Cooling air for each cylinder of a helicopter's engine passes from a fan pipe into a plastic hood, and the joint between them must not leak although the two may sit a millimetre or two out of line. Both meet inside a sleeve of 110 mm bore: the pipe ends square, the hood's neck is 88 mm outside with a 74 mm opening and comes to rest 10 mm short of the pipe, and the airway is 74 mm wide on both sides. The joint shakes with the engine, carries cool air only, and is needed 40 times a year.

A soft ring that fills the gap and gives way where the neck presses will take up the misalignment, and it needs no fixing. I cut it from foam sheet.

The gap is 10 mm, so I make the ring 14 mm thick. The neck's rim, 7 mm wide, sinks 4 mm into it. That is a squeeze of under a third, enough to stay tight while the engine shakes.

The outside is 110 mm, so the sleeve centres the ring and closes the space round the neck. The bore is 74 mm, flush with the airway, and so puts no step in the air's path. A plain flat ring can be laser-cut with no tool, which suits 40 a year.

The part in build123d (millimetres):

```python
"""Sleeve seal."""

from functools import cache
from build123d import *

SLEEVE_D = 120
SLEEVE_WALL = 5
PITCH = {3: 0.5, 4: 0.7, 5: 0.8, 6: 1, 8: 1.25, 10: 1.5, 12: 1, 16: 1.5}  # M12 and M16 are fine threads
Z = Vector(0, 0, 1)
SHARP = "sharp"


def outline(corners):
    """A polygon; a third number at a corner rounds it to that radius."""
    with BuildSketch() as sketch:
        Polygon(*[corner[:2] for corner in corners], align=None)
        for corner in corners:
            if len(corner) > 2:
                fillet(sketch.vertices().sort_by_distance((*corner[:2], 0))[0], corner[2])
    face = sketch.face()
    return face if face.normal_at().Z > 0 else -face


def turning(corners, edge=0.5):
    """Half the section of a turned piece, (radius, z), with its square outside corners chamfered; SHARP after a corner leaves it."""
    points = [Vector(*corner[:2]) for corner in corners]
    sense = sum(a.cross(b).Z for a, b in zip(points, points[1:] + points[:1]))
    broken = []
    for a, b, c, corner in zip(points[-1:] + points, points, points[1:] + points[:1], corners):
        size = 0 if SHARP in corner else min(edge, (a - b).length / 2.5, (c - b).length / 2.5)
        if size and b.X and (b - a).cross(c - b).Z * sense > 0 and abs((b - a).dot(c - b)) < 1e-6:
            broken += [b + (a - b).normalized() * size, b + (c - b).normalized() * size]
        else:
            broken.append(b)
    return Plane.XZ * outline([(p.X, p.Y) for p in broken])


def drilled(holes):
    """What the holes take out. Threads stand at their major diameter; the tap drill goes three pitches further."""
    tools = []
    for hole in holes:
        r, end = hole.d / 2, hole.depth
        side = [(hole.sink / 2, -0.5), (hole.sink / 2, 0), (r, hole.sink / 2 - r)] if hole.sink else [(r, -0.5)]
        side.append((r, end))
        if hole.kind == "tap":
            r, end = r - PITCH[hole.d] / 2, end + 3 * PITCH[hole.d]
            side += [(r, hole.depth), (r, end)]
        point = 0.6 * r * (hole.kind in ("tap", "blind"))
        tools.append(Plane(hole.at, z_dir=hole.along) * Solid.revolve(turning([(0, -0.5), *side, (0, end + point)], 0), 360, Axis.Z))
    return tools


def plate_of(face, thickness, holes=()):
    """A flat piece on z = 0 with its drilled holes."""
    with BuildPart() as piece:
        extrude(face, thickness, dir=Z)
        if holes:
            add(drilled(holes), mode=Mode.SUBTRACT)
    return piece.part


def ring_face(bore, outside):
    with BuildSketch() as ring:
        Circle(outside / 2)
        Circle(bore / 2, mode=Mode.SUBTRACT)
    return ring.face()


AIRWAY_D = 74


@cache
def make_sleeve_seal():
    """The hood's neck sinks 4 into it."""
    return plate_of(ring_face(AIRWAY_D, SLEEVE_D - 2 * SLEEVE_WALL), 14)


result = make_sleeve_seal()
```
